Over the second link of an exoskeleton finger, a shell must hide and guard a small folding linkage, come off by hand for service, and let the joints at both ends bend. From the rear joint's axis, x forward and z up, the link offers ledges at z 11.6 out to 7.4 mm each side, between x 3.7 and 18.6, and upright walls with outer faces 6.6 mm from the middle, each with a window 3.4 mm long at x 14.7, from z 12.2 to 14.1; the linkage's eye reaches z 22 at x 5.5, and folds back from there over the joint, under a notch in the cover behind that is 8 mm wide and reaches x −14.9. The front joint, at x 24, bends by 85° and brings a tongue 6.6 mm wide that reaches back to x 13 at z 22 to 24.2; 900 covers a year meet sweat and knocks.

The cover has to close over a moving joint without touching its neighbours. At the rear it narrows to a tail 12.5 mm long and 6.6 mm wide, which lies in the notch behind with 0.7 mm free on each side. The tail is solid down to z 22.25 over the linkage, as a thin roof there would be its weakest place. At the front a notch of its own starts at x 10.6, 2.4 mm behind the next tongue, and its front corners are rounded.

The shell is 15.4 mm wide and 0.9 mm thick, with its crown at z 24.2. The sides stand upright to z 19 and lean in above.

Two barbs, 3 mm long and 0.75 mm proud, snap into the windows. They slope below, to ride over the walls, and are flat on top, to hold. That saves screws. Sintered PA12 springs enough for it, needs no tool, and is painted.

CAD program (build123d, mm):

```python
"""Second cover."""

import functools
from build123d import *

SEAM = 2.7  # from a bend axis to where two links meet
GAP = 0.2  # between pieces that pass each other
LEAF_GAP = 0.25
SHELF = 11.6
CATCH_L, CATCH_LOW, CATCH_HIGH, BARB = 3, 12.4, 14, 0.75  # the cover's snaps
COVER_HALF, COVER_FLAT, COVER_TOP, COVER_WALL = 7.7, 4.9, 24.2, 0.9
COVER_CREASE = 19  # the side walls stand upright to this height
COVER_CROWN, COVER_SHOULDER, COVER_CORNER = 0.9, 3, 4.5
TAIL_END, TAIL_ROOT, TAIL_LOW, NOTCH_SIDE, NOTCH_END = 3.3, 4.2, 22, 0.7, 2.4  # half widths and lower edge of a tail; room round it
TAIL_PAD, TAIL_PAD_Z = (-19, -9, 4, 8), 22.25  # where a tail thickens above the linkage, is solid, and runs out into the roof
TAILS = (18, 12.5, 11)  # lengths over the knuckle, middle and end joint
CRANK_AT = (-2.7, 12.5)
CRANK_R = 2.4
LINKS = (27, 24)


def side_plane(y):
    """Sketch plane across a link at y: its x is X and its y is Z."""
    return Plane((0, y, 0), x_dir=(1, 0, 0), z_dir=(0, -1, 0))


@functools.cache
def outline(*corners):
    """A face through corners (x, y) or (x, y, radius)."""
    with BuildSketch(mode=Mode.PRIVATE) as face:
        with BuildLine():
            Polyline([c[:2] for c in corners], close=True)
        make_face()
        for c in corners:
            if len(c) > 2:
                fillet(face.vertices().sort_by_distance(c[:2])[0], c[2])
    return face.sketch


def across(face, y0, y1, mode=Mode.ADD):
    """Extrudes a side view from y0 to y1."""
    return extrude(side_plane(y0) * face, y1 - y0, dir=(0, 1, 0), mode=mode)


def upright(face, z0, z1, mode=Mode.ADD):
    """Extrudes a plan from z0 to z1."""
    return extrude(Plane.XY.offset(z0) * face, z1 - z0, dir=(0, 0, 1), mode=mode)


def along(face, x0, x1, mode=Mode.ADD):
    """Extrudes an end view (y, z) from x0 to x1."""
    return extrude(Plane.YZ.offset(x0) * face, x1 - x0, dir=(1, 0, 0), mode=mode)


def both_sides(*half):
    """Corners of one side (y > 0), and their mirror image."""
    return outline(*half, *((c[0], -c[1], *c[2:]) for c in reversed(half) if c[1]))


def rail_end(length):
    return length + CRANK_AT[0] - CRANK_R - LEAF_GAP


def catch_at(length):
    return min(length / 2 + SEAM, rail_end(length) - CATCH_L)


@functools.cache
def cover_section(wall=0.0, wide=1.0, top=COVER_TOP, low=SHELF):
    """End view of a cover, or with wall of the room in it: upright below the crease, leaning in above it, crowned on top."""
    rise = (top - low) / (COVER_TOP - low)
    half, flat = COVER_HALF * wide - wall, COVER_FLAT * wide - 0.7 * wall
    crease, eaves = low + (COVER_CREASE - low) * rise - 0.2 * wall, top - COVER_CROWN * wide - 0.95 * wall
    with BuildSketch(mode=Mode.PRIVATE) as face:
        with BuildLine():
            Polyline((-flat, eaves), (-half, crease), (-half, low - wall), (half, low - wall), (half, crease), (flat, eaves))
            ThreePointArc((flat, eaves), (0, top - wall), (-flat, eaves))
        make_face()
        fillet(face.vertices().group_by(Axis.Y)[-1], (COVER_SHOULDER * wide - wall * wide))
        fillet(face.vertices().group_by(Axis.Y)[1], 4 * wide)
    return face.sketch


def cut_tail(tail):
    """Leaves of a cover's rear only the tail, which sweeps down into the side walls."""
    rear = SEAM + NOTCH_SIDE
    across(outline((-tail - 1, 0), (rear, 0), (rear, TAIL_LOW, COVER_CORNER + NOTCH_SIDE), (-tail - 1, TAIL_LOW - 0.4)), -COVER_HALF - 1, COVER_HALF + 1, Mode.SUBTRACT)
    upright(both_sides((-tail, TAIL_END, 1.8), (-1.5, TAIL_ROOT, 4), (rear + 2, COVER_HALF + 1), (60, COVER_HALF + 1)), 0, COVER_TOP + 1, Mode.INTERSECT)


def cut_notch(length, tail):
    """The notch for the next cover's tail, and the round front corners of the side walls."""
    front = length + SEAM - GAP
    upright(both_sides((length - tail - NOTCH_END, TAIL_END + NOTCH_SIDE, 2.6), (length - 3, TAIL_ROOT + NOTCH_SIDE), (front + 1, TAIL_ROOT + NOTCH_SIDE + 0.6)), COVER_CREASE, COVER_TOP + 1, Mode.SUBTRACT)
    eaves = TAIL_LOW - NOTCH_SIDE
    across(outline((length - tail, COVER_TOP + 1), (length - tail, COVER_TOP), (length - tail / 2, eaves + 0.4, 6), (front, eaves, COVER_CORNER), (front, SHELF, 1), (front - 2, SHELF), (front - 2, 0), (front + 2, 0), (front + 2, COVER_TOP + 1)), -COVER_HALF - 1, COVER_HALF + 1, Mode.SUBTRACT)


def add_barbs(catch, length=CATCH_L):
    inside = COVER_HALF - COVER_WALL
    for side in (1, -1):
        along(outline((side * (inside + 0.1), CATCH_LOW), (side * inside, CATCH_LOW), (side * (inside - BARB), CATCH_HIGH - 0.4), (side * (inside - BARB), CATCH_HIGH), (side * (inside + 0.1), CATCH_HIGH)), catch - length / 2, catch + length / 2)


def tail_pad():
    return outline(*zip(TAIL_PAD, (COVER_TOP - GAP, TAIL_PAD_Z, TAIL_PAD_Z, COVER_TOP - GAP)))


def link_cover(length, tail, next_tail):
    with BuildPart() as cover:
        along(cover_section(), -tail, length + SEAM)
        with BuildPart(mode=Mode.PRIVATE) as room:
            along(cover_section(COVER_WALL), -tail, length + SEAM)
            across(tail_pad(), -COVER_HALF, COVER_HALF, Mode.SUBTRACT)
        add(room.part, mode=Mode.SUBTRACT)
        cut_tail(tail)
        cut_notch(length, next_tail)
        add_barbs(catch_at(length))
    return cover.part


result = link_cover(LINKS[1], *TAILS[1:])
```
